Job: in a warehouse robot's suspension, one lever props another through a pair of these, one on each face of the levers.

- Two parallel pins, 15.96 mm in diameter, 50 mm apart.
- On each pin a lever 15.5 mm thick sits in the middle, with one of these parts on either side. The pin leaves 28.3 mm between its head and its retaining ring for all three.
- Pin heads are 22 mm across, rings 23 mm.
- Load: up to 1.1 kN of push on each part, when the laden robot brakes hard.
- Motion: a few degrees of swing at every floor joint. The levers have the bushes.
- Dry, dusty hall.
- 6,000 a year.

This is a short strut with two eyes. The pins leave (28.3 − 15.5) / 2 = 6.4 mm on each side, so the bar is 6 mm thick and the stack keeps 0.8 mm of play in all.

It is laser-cut from 6.35 mm S355 plate and skimmed to thickness, because the play depends on it. Both 16 mm eyes are reamed in one set-up, which holds the 50 mm between them. Zinc plating keeps off rust.

The eyes have a 16 mm radius, so they back the whole pin head and ring. The neck is 22 mm wide and runs into the eyes with R20. At 1.1 kN it sees 1,100 / (22 × 6) = 8 MPa, and the eye's bearing pressure, between its lead-ins, is 1,100 / (16 × 4.8) = 14 MPa. Buckling doesn't arise over 50 mm. Lead-ins of 0.6 mm on both faces help the pins in, whichever way round the bar is fitted.

CAD program (CadQuery, mm):

```python
"""Shackle."""

import math

import cadquery as cq

FLAT = 6
LEAD_IN = 0.6
SHACKLE_L = 50
PIN_D = 16
EYE_R = 16
BAR_W = 22
NECK_R = 20


def bar_outline(length, eye_r=EYE_R):
    half_w = BAR_W / 2
    # where the neck fillets meet the straight sides and the eyes
    neck_x = math.sqrt((eye_r + NECK_R) ** 2 - (half_w + NECK_R) ** 2)
    eye_x = neck_x * eye_r / (eye_r + NECK_R)
    eye_y = (half_w + NECK_R) * eye_r / (eye_r + NECK_R)
    return (
        cq.Workplane("XY")
        .moveTo(neck_x, -half_w)
        .lineTo(length - neck_x, -half_w)
        .tangentArcPoint((length - eye_x, -eye_y), relative=False)
        .threePointArc((length + eye_r, 0), (length - eye_x, eye_y))
        .tangentArcPoint((length - neck_x, half_w), relative=False)
        .lineTo(neck_x, half_w)
        .tangentArcPoint((eye_x, eye_y), relative=False)
        .threePointArc((-eye_r, 0), (eye_x, -eye_y))
        .tangentArcPoint((neck_x, -half_w), relative=False)
        .close()
    )


length = SHACKLE_L
t = FLAT
bore = PIN_D

result = (
    bar_outline(length)
    .extrude(t)
    .faces(">Z")
    .workplane(origin=(0, 0, 0))
    .pushPoints([(0, 0), (length, 0)])
    .hole(bore)
    .edges(cq.selectors.RadiusNthSelector(0))
    .chamfer(LEAD_IN)
)
```
